- Joins the head of a hand-posed toy robot to its torso. The head turns all round on it and nods about 20° each way, where this part stops it.
- Datum: centre of the neck's ball joint, z up, y fore and aft.
- Head: a soft cup and seat for a 7 mm ball. Below the ball its mouth is a cone opening 57.5° from the downward axis.
- Torso: two halves that close along y. Their collar has its top at z = -5.9 and its underside at z = -8.7, with a 4.6 mm square hole through it.
- A torso screw runs along y at z = -15, inside a 3.4 mm post. Two clamping faces round it stand 2.6 mm apart. The halves' rims are then still 0.2 mm apart, so the screw can draw the faces together.
- Loads: 90 N upward pull; 90 mN·m of joint friction; knocks on a 70 g head.
- No play in the torso is allowed.
- 200,000 a year, indoors.

The head is the heaviest thing on any joint, and the part is clamped under a screw for life. I mould it in 30% glass-filled nylon, which is stiff and creeps little.

The ball is 7 mm on a 4.2 mm stem. A 90 N pull gives 90 / 13.9 = 6.5 MPa there, and the friction torque 90 / 7.3 = 12 MPa. Under the stem a skirt flares at 36° from the ball's centre, so the head's 57.5° mouth lands on it after 21.5°.

A 4.4 mm square neck fills the collar's hole and stops rotation. Below it a 7.6 × 5.8 mm foot is too big to pull through. The tab is 2.6 mm thick, so the screw clamps it without play; its eye is 3.6 mm.

The mould splits through the axis. Dimples core the ball and the square neck from both sides down to a 1.4 mm web, against sink marks. That leaves the neck about 12.6 mm², or 7 MPa under the pull.

The model, in FreeCAD:

```python
"""Neck stud. A ball on a stem and a skirt that stops the head; under them a square neck in the torso's collar, a foot, and a tab that the upper torso screw clamps."""

import math
import FreeCAD as App
import Part
from FreeCAD import Vector

PLAY = 0.1
SPIGOT_D = 3.4
BALL_D, STEM_D, ROOT_R = 7, 4.2, 0.4  # the stem's root is rounded
DIMPLE_D, DIMPLE_WEB = 2.4, 1.4  # cores the ball and the square neck from both sides
NECK_Z = 75.5
COLLAR_TOP = 69.6
NECK_SHELF = 66.8
NECK_SQUARE, NECK_FOOT = 4.4, (7.6, 5.8, 2.2)
NECK_SKIRT, NECK_SKIRT_ANGLE = (5.4, 6.8), 36  # the cone on which the head's mouth lands, from the ball's centre
NECK_TAB_T = 2.6
TORSO_SCREWS = [(0, 60.5), (0, 46.5)]
Y, Z = Vector(0, 1, 0), Vector(0, 0, 1)
SIDES = (1, -1)


def tan(degrees):
    return math.tan(math.radians(degrees))


def polar(radius, degrees):
    return radius * math.cos(math.radians(degrees)), radius * math.sin(math.radians(degrees))


def pin(at, along, d, length, flare):
    """A drafted pin or hole, d across where it starts."""
    return Part.makeCone(d / 2, d / 2 + length * tan(flare), length, at, along)


def turned(profile):
    """A body of revolution through points of radius and height, closed along its axis."""
    points = [(0, profile[0][1]), *profile, (0, profile[-1][1]), (0, profile[0][1])]
    wire = Part.makePolygon([Vector(r, 0, z) for r, z in points])
    return Part.Face(wire).revolve(Vector(0, 0, 0), Z, 360)


def dimples(at, along):
    return [pin(at + along * (s * DIMPLE_WEB / 2), along * s, DIMPLE_D - 0.2, BALL_D / 2, 2) for s in SIDES]


def ball_stud(length, root):
    """A ball on a stem that runs down z, with a radius at its root."""
    r, ball_r = STEM_D / 2, BALL_D / 2
    centre = Vector(r + root, 0, -math.sqrt((ball_r + root) ** 2 - (r + root) ** 2))
    on_ball = centre * (ball_r / (ball_r + root))
    on_stem = Vector(r, 0, centre.z)
    middle = centre + (on_ball + on_stem - centre * 2).normalize() * root
    pole = Vector(0, 0, ball_r)
    side = Part.Wire([
        Part.Arc(pole, Vector(ball_r, 0, 0), on_ball).toShape(),
        Part.Arc(on_ball, middle, on_stem).toShape(),
        *Part.makePolygon([on_stem, Vector(r, 0, -length), Vector(0, 0, -length), pole]).Edges,
    ])
    return Part.Face(side).revolve(Vector(0, 0, 0), Z, 360)


top, shelf, eye = COLLAR_TOP - NECK_Z + PLAY / 2, NECK_SHELF - NECK_Z - PLAY / 2, TORSO_SCREWS[0][1] - NECK_Z
(z0, r0), (z1, r1) = (polar(reach, NECK_SKIRT_ANGLE) for reach in NECK_SKIRT)

stud = ball_stud(z0, ROOT_R)
skirt = turned([(r1, top), (r1, -z1), (r0, -z0), (STEM_D / 2 - 0.3, 1 - z0)])
neck = Part.makeBox(NECK_SQUARE, NECK_SQUARE, top - shelf, Vector(-NECK_SQUARE / 2, -NECK_SQUARE / 2, shelf))
foot = Part.makeBox(*NECK_FOOT, Vector(-NECK_FOOT[0] / 2, -NECK_FOOT[1] / 2, shelf - NECK_FOOT[2]))

w, y = NECK_FOOT[0] / 2, -NECK_TAB_T / 2
left, right = Vector(-w, y, eye), Vector(w, y, eye)
outline = Part.Wire([
    *Part.makePolygon([left, Vector(-w, y, shelf), Vector(w, y, shelf), right]).Edges,
    Part.Arc(right, Vector(0, y, eye - w), left).toShape(),
])
tab = Part.Face(outline).extrude(Y * NECK_TAB_T)
tab = tab.cut(Part.makeCylinder(SPIGOT_D / 2 + PLAY, NECK_TAB_T + 2, Vector(0, y - 1, eye), Y))

stud = stud.multiFuse([skirt, neck, foot, tab]).removeSplitter()
for dimple in dimples(Vector(0, 0, 0), Y) + dimples(Vector(0, 0, (top + shelf) / 2), Y):
    stud = stud.cut(dimple)

result = stud
Part.show(result)
```
